Along the back of a toy workbench stands an upright board on which children peg gears and which carries the tool rack. Heights are from the worktop, x from the board's middle.

- Foot: gripped between two rails 484 mm long and 24 high, by 3.5 mm screws at x = ±70 and ±210, 12 up.
- Pegs: 13.8 mm shanks that spring open behind a 9 mm board.
- Gears: 95 mm across (pitch radius 41.5) and 68 mm (pitch radius 28). A large one should drive a small one in many places.
- Rack: 450 mm long, 9 thick, its top face at 223. Six 3 mm countersunk screws come from behind at x = ±40, ±120 and ±200, 218.5 up. Tools stand up to 60 mm above it.
- Limits: 580 mm wide, 410 high.
- A child may pull on the top edge with 50 N.

20,000 boards a year.

The gears decide the hole pattern. A large and a small one mesh at 69.5 mm or slightly more. A square grid of 50 mm has diagonals of 70.7, so any diagonal pair runs, with a little backlash. Nine columns by three rows give 27 holes of 14 mm.

The middle row is 123 mm up. A large gear in the bottom row then clears the foot rail by 1.5 mm, and a small one in the top row stays 7 mm under the rack. A large gear doesn't fit in the top row.

The board is 9 mm plywood, as the pegs require, routed and varnished. Plies crossing each other keep the wood between holes from splitting. It is 480 wide and arches to 308 mm, 25 above the tallest tool at the middle, with R40 shoulders and edges rounded to R1.

A 50 N pull at the top bends it most at the bottom row: 50 x 235 mm over 354 mm of remaining width gives 2.5 MPa.

CAD program (CadQuery, mm):

```python
"""Pegboard, lying on its rear face (z = 0); y is the height above the worktop."""

import cadquery as cq

GRID = 50
SMALL_EDGE_R = 1
SCREW_HOLE = 4
RACK_SCREW_D = 3
RACK_SCREW_HOLE = 3.5
BOARD_L = 480
BOARD_H = 308
BOARD_SIDE_H = 256
BOARD_T = 9
BOARD_R = 40
BOARD_HOLE, COLUMNS, ROWS, MIDDLE_ROW = 14, 9, 3, 123
RAIL_H = 24
BOARD_SCREW_XS = (-210, -70, 70, 210)
RACK_T = 9
RACK_TOP = 223
RACK_SCREW_XS = (-200, -120, -40, 40, 120, 200)

BELOW = (0, 0, -1)

left, right = (-BOARD_L / 2, BOARD_SIDE_H), (BOARD_L / 2, BOARD_SIDE_H)

board = (
    cq.Workplane("XY")
    .moveTo(*left)
    .lineTo(-BOARD_L / 2, 0)
    .lineTo(BOARD_L / 2, 0)
    .lineTo(*right)
    .threePointArc((0, BOARD_H), left)
    .close()
    .extrude(BOARD_T)
    .edges("|Z")
    .edges(">Y")
    .fillet(BOARD_R)
    .faces("<Z or >Z")
    .edges()
    .fillet(SMALL_EDGE_R)
)

board = (
    board.faces(">Z")
    .workplane(origin=(0, MIDDLE_ROW, 0))
    .rarray(GRID, GRID, COLUMNS, ROWS)
    .hole(BOARD_HOLE)
    .faces(">Z")
    .workplane(origin=(0, RAIL_H / 2, 0))
    .pushPoints([(x, 0) for x in BOARD_SCREW_XS])
    .hole(SCREW_HOLE)
)

rack_screws = cq.Plane(origin=(0, RACK_TOP - RACK_T / 2, 0), xDir=(1, 0, 0), normal=BELOW)
result = (
    board.copyWorkplane(cq.Workplane(rack_screws))
    .pushPoints([(x, 0) for x in RACK_SCREW_XS])
    .cskHole(RACK_SCREW_HOLE, 2 * RACK_SCREW_D, 90)
)
```
